Seal for the seam of a drone's battery case, which sits out in rain and salt spray.
- The case is printed nylon, so its rims are slightly rough.
- Seen from above, the seam has straight sides at x ±63 mm from y -81 to 130 mm. A half-ellipse closes each end, 34 mm long in front and 50 mm behind.
- The lower half has a shelf 1.7 mm wide along that line, with a lip on its inner side. The upper half's rim is 1.4 mm wide.
- Bosses hold shelf and rim 1.4 mm apart.
- Only four M3 screws close the case, 135 mm apart along each side.
- It is opened rarely; 120 seals a year.

Four screws can't press a hard seal evenly round a seam this long, and thin nylon rims would bow between them. So the seal is soft closed-cell foam, which needs little force, fills the rough surface and takes up no water.

The sheet is 2 mm thick. The bosses stop the case at 1.4 mm, which squeezes the foam by 30%, whatever the torque on the screws.

It is cut on the laser as one closed ring, so there is no joint to leak. The ring is 1.7 mm wide and fills the shelf from the outer edge to the lip. The lip keeps this narrow strip from creeping inward, and guides it while it is glued down.

The part in FreeCAD (millimetres):

```python
"""Pack gasket."""

import math

import FreeCAD as App
import Part
from FreeCAD import Vector

GASKET_T = 2
PACK_R = 63
PACK_WALL = 1.4
PACK_FRONT, PACK_REAR, FRONT_DOME, REAR_DOME = -81, 130, 34, 50


def pack_plan(inset):
    r = PACK_R - inset
    rear = Part.Ellipse(Vector(0, PACK_REAR, 0), r, REAR_DOME - inset)
    front = Part.Ellipse(Vector(0, PACK_FRONT, 0), r, FRONT_DOME - inset)
    return Part.Face(Part.Wire([
        rear.toShape(0, math.pi),
        Part.makeLine(Vector(-r, PACK_REAR, 0), Vector(-r, PACK_FRONT, 0)),
        front.toShape(math.pi, 2 * math.pi),
        Part.makeLine(Vector(r, PACK_FRONT, 0), Vector(r, PACK_REAR, 0)),
    ]))


up = Vector(0, 0, GASKET_T)
gasket = pack_plan(0).extrude(up).cut(pack_plan(PACK_WALL + 0.3).extrude(up))

result = gasket
Part.show(result)
```
